One person pumps a portable hydraulic cutter with a hand lever. The lever's arm fits a cast socket at one end and carries a rubber grip at the other; design the arm.
- Socket: 64 mm deep from its mouth. The first 44 mm is a plain bore of 20.15 mm, the last 20 mm is threaded M20 × 1.5.
- Grip: 100 mm long, with a closed end 4 mm thick and a bore of 19 mm that stretches over the arm. Its middle must be 280 mm from the socket's mouth.
- Load: up to 356 N at the middle of the grip, across the arm, up and down at about 40 strokes a minute.
- The arm must not turn loose in use.
- The tool is carried by two people and travels in vans, so the arm should be light and stand knocks and damp.
- Quantity: 600 a year.

The arm bends most at the socket's mouth: 356 N × 280 mm = 100 N·m. A tube of 20 mm with a 3 mm wall has a section modulus of 597 mm³, so the stress is 167 MPa, under half the yield of S355. A solid bar would be nearly twice as heavy.

The thread is 22 mm long and at the inner end only. The full wall then fills the plain bore and takes the bending there. With the thread at the mouth, the thinner section at its root would see about 262 MPa, and a notch as well. Under the thread 2.1 mm of wall remains. Thread lock keeps the tube from turning.

The length is 390 mm: 64 mm in the socket, 280 mm to the middle of the grip and 46 mm beyond, to reach the grip's closed end. The grip is stretched over the plain tube.

Precision tube needs only sawing, chamfering and threading. It is powder-coated against rust, except on the 64 mm that enter the socket. These are masked, since the bore leaves only 0.075 mm a side and a coat is 0.06 to 0.1 mm thick; it would clog the thread too. Thread lock spread over the whole bare length keeps the damp out there.

The model, in CadQuery:

```python
"""Lever tube, standing on its threaded inner end; the socket's mouth is at Z = 64."""

import cadquery as cq

TUBE_D = 20
TUBE_WALL = 3
LEVER_L = 390
TUBE_MOUTH = (TUBE_D - 2 * TUBE_WALL + 1.6, 90)  # countersink diameter, angle


result = (
    cq.Workplane("XY")
    .circle(TUBE_D / 2)
    .extrude(LEVER_L)
    .faces("<Z")
    .edges()
    .chamfer(1)
    .faces("<Z")
    .workplane()
    .cskHole(TUBE_D - 2 * TUBE_WALL, *TUBE_MOUTH)
)
```
